One of a camera gimbal's two batteries rides beside the left arm tube, and this part carries it.

Distances run backward from the pan axis, or outward from the tube's axis.
- Tube: 20 mm in diameter, free from 72 to 108 mm.
- Pack: 35 mm wide, 72 mm long, 28 mm high, 135 g. It is level with the tube, centred 39.5 mm outward, with its front at 45 mm.
- The pack goes in and out from the rear, by hand, without tools. It must not leave by itself in flight or on landing.
- A cable socket, 10.2 × 5.2 × 12 mm, is held under the pack and opens to the rear.
- Whatever hangs below the pack is shielded from knocks from the front.
- The pack needs air.

Outdoors in dry weather; 300 a year.

Tray, latch, tube clamp, socket holder and guard would be five pieces if machined. At 300 a year a mould with side slides isn't justified either, so I print them as one in PA12. The walls are 2 mm and large windows let air reach the pack.

The pack has 0.75 mm of play all round and a tapered lead-in. A latch 22 mm wide and 3 mm thick drops behind it, with a barb 3 mm below the pack's top. The latch is free over 41 mm, so lifting it 3 mm strains the nylon by 1.5 × 3 × 3 / 41² = 0.8%, which it can repeat. A finger through the front opening pushes the pack out.

A split ring 14 mm long, with 3 mm walls, grips the tube at 76 to 90 mm. One M3 screw closes it. The socket's holder is under the tray. It is open at both ends and 0.1 mm clear on each side, so the socket is glued in. A loop at the front reaches 35 mm below the tube's axis, lower than socket and screw, and takes the knocks for the socket. It begins 18 mm outward from the tube's axis, so it doesn't cover the screw; the pan motor stands in front of that.

CAD program (FreeCAD, mm):

```python
"""Left battery cage. x = 0 and y = 0 lie on the pan axis, z = 0 on the tube's axis, which is at x = -24; y runs backward."""

import math

import FreeCAD as App
import Part
from FreeCAD import Vector

CLEAR = {2: 2.2, 2.5: 2.9, 3: 3.4}
PAN_TUBE = 20
PAN_TUBE_X = 24
PACK, PACK_X, PACK_Y, PACK_PLAY = (35, 72, 28), 63.5, 45, 0.75
CAGE_WALL, GUARD_DROP, PACK_RING_Y, PACK_SCREW_Z = 2, 35, (76, 90), -20  # the ring and its screw lie farther back than the guard loop, and inward of it
LATCH_W, LATCH_T, LATCH_ROOT, LATCH_CATCH, LATCH_RAMP, TRAY_LIP, TRAY_LEAD = 22, 3, (68, 77), 3, 9, 6, 1.2  # the barb stands so far below the top of the pack
PACK_SOCKET, PACK_SOCKET_Y = (10.2, 12, 5.2), 80  # XT30U-M
X = Vector(1, 0, 0)
Y = Vector(0, 1, 0)
Z = Vector(0, 0, 1)


def block(x, y, z, r=0, about=Z):
    """A box between limits, its edges along one axis rounded."""
    box = Part.makeBox(abs(x[1] - x[0]), abs(y[1] - y[0]), abs(z[1] - z[0]), Vector(min(x), min(y), min(z)))
    if r:
        box = box.makeFillet(r, [e for e in box.Edges if abs(e.tangentAt(e.FirstParameter).dot(about)) > 0.9])
    return box


def peg(at, along, d, length):
    return Part.makeCylinder(d / 2, length, at, along).rotated(at, along, 90)  # along y, the seam faces down into the clamp


def span(size, centre=0):
    return centre - size / 2, centre + size / 2


def rounded_rectangle(width, height, r, y):
    """A wire across y, centred on the pack."""
    (x0, x1), (z0, z1) = span(width, PACK_X), span(height)
    m = r * (1 - math.sqrt(0.5))

    def line(a, b):
        return Part.LineSegment(Vector(a[0], y, a[1]), Vector(b[0], y, b[1])).toShape()

    def arc(a, b, c):
        return Part.Arc(Vector(a[0], y, a[1]), Vector(b[0], y, b[1]), Vector(c[0], y, c[1])).toShape()

    return Part.Wire([
        line((x0 + r, z0), (x1 - r, z0)),
        arc((x1 - r, z0), (x1 - m, z0 + m), (x1, z0 + r)),
        line((x1, z0 + r), (x1, z1 - r)),
        arc((x1, z1 - r), (x1 - m, z1 - m), (x1 - r, z1)),
        line((x1 - r, z1), (x0 + r, z1)),
        arc((x0 + r, z1), (x0 + m, z1 - m), (x0, z1 - r)),
        line((x0, z1 - r), (x0, z0 + r)),
        arc((x0, z0 + r), (x0 + m, z0 + m), (x0 + r, z0)),
    ])


PACK_SOCKET_Z = -PACK[2] / 2 - PACK_PLAY - CAGE_WALL - PACK_SOCKET[2] / 2 - 0.1


def make_right_battery_cage():
    inner_x, inner_z = span(PACK[0] + 2 * PACK_PLAY, PACK_X), span(PACK[2] + 2 * PACK_PLAY)
    outer_x, outer_z = (inner_x[0] - CAGE_WALL, inner_x[1] + CAGE_WALL), (inner_z[0] - CAGE_WALL, inner_z[1] + CAGE_WALL)
    front, back = PACK_Y - 3, PACK_Y + PACK[1] + PACK_PLAY
    mouth, roof, socket_y = back + LATCH_RAMP, inner_z[1], (PACK_SOCKET_Y, PACK_SOCKET_Y + PACK_SOCKET[1])

    # z = 0 on the pan tubes
    cage = block(outer_x, (front, mouth), outer_z, 5, Y)
    cage = cage.cut(block(outer_x, (PACK_RING_Y[1], mouth), (inner_z[0] + TRAY_LIP, outer_z[1])))  # leaves a tray under the latch
    cage = cage.fuse(block((outer_x[0] - 1, outer_x[1] + 1), (front, front + 7), (-GUARD_DROP, 0), 6, Y))  # guard loop
    cage = cage.cut(block(inner_x, (front, front + 7), (4 - GUARD_DROP, outer_z[0] - 3), 3, Y))
    cage = cage.cut(block(span(100, PACK_X), (front + 11, PACK_RING_Y[0] - 2), span(19), 4, X))
    for y, z in (((front + 11, LATCH_ROOT[0] - 1), 20), ((front + 11, PACK_RING_Y[0]), -20), ((socket_y[1] + 3, back - 5), -20)):
        cage = cage.cut(block(span(25, PACK_X), y, (0, z), 4))

    ring = Vector(PAN_TUBE_X, PACK_RING_Y[0], 0)
    cage = cage.fuse(peg(ring, Y, PAN_TUBE + 6, PACK_RING_Y[1] - PACK_RING_Y[0]))
    cage = cage.fuse(block((PAN_TUBE_X, inner_x[0]), PACK_RING_Y, (1, 7)))
    cage = cage.fuse(block(span(11, PAN_TUBE_X), PACK_RING_Y, (PACK_SCREW_Z - 4.5, 0), 3, X))
    cage = cage.fuse(block(span(PACK_SOCKET[0] + 3.4, PACK_X), socket_y, span(PACK_SOCKET[2] + 3.4, PACK_SOCKET_Z), 1.5, Y))  # holds the socket for the pack's own lead
    cage = cage.cut(block(span(PACK_SOCKET[0] + 0.2, PACK_X), socket_y, span(PACK_SOCKET[2] + 0.2, PACK_SOCKET_Z)))
    cage = cage.cut(block(inner_x, (PACK_Y, mouth), inner_z, 3, Y))
    cage = cage.cut(block(span(26, PACK_X), (front, PACK_Y), span(20), 4, Y))  # a finger pushes the pack out

    # lead-in
    width, height, r = PACK[0] + 2 * (PACK_PLAY + TRAY_LEAD), PACK[2] + 2 * (PACK_PLAY + TRAY_LEAD), 3 + TRAY_LEAD
    inset = 4 * math.tan(math.radians(20))
    cage = cage.cut(Part.makeLoft([
        rounded_rectangle(width, height, r, mouth),
        rounded_rectangle(width - 2 * inset, height - 2 * inset, r - inset, mouth - 4),
    ], True, True))
    cage = cage.cut(block(span(LATCH_W + 2, PACK_X), (LATCH_ROOT[1], mouth), (0, outer_z[1])))

    # latch
    tip = PACK[2] / 2 - PACK_PLAY - LATCH_CATCH
    corners = [(LATCH_ROOT[0], roof), (back, roof), (back, tip), (back + 1, tip), (mouth, roof + 0.5), (mouth, roof + LATCH_T), (LATCH_ROOT[0], roof + LATCH_T)]
    profile = Part.makePolygon([Vector(PACK_X - LATCH_W / 2, y, z) for y, z in corners + corners[:1]])
    cage = cage.fuse(Part.Face(profile).extrude(Vector(LATCH_W, 0, 0)))

    cage = cage.cut(peg(ring, Y, PAN_TUBE, 20))
    cage = cage.cut(Part.makeCone(PAN_TUBE / 2 + 0.5, PAN_TUBE / 2, 0.5, ring, Y).rotated(ring, Y, 90))
    cage = cage.cut(block(span(1.6, PAN_TUBE_X), PACK_RING_Y, (-30, 0)))
    cage = cage.cut(peg(Vector(PAN_TUBE_X - 6, sum(PACK_RING_Y) / 2, PACK_SCREW_Z), X, CLEAR[3], 12))
    return cage.removeSplitter()


result = make_right_battery_cage().mirror(Vector(0, 0, 0), X)
Part.show(result)
```
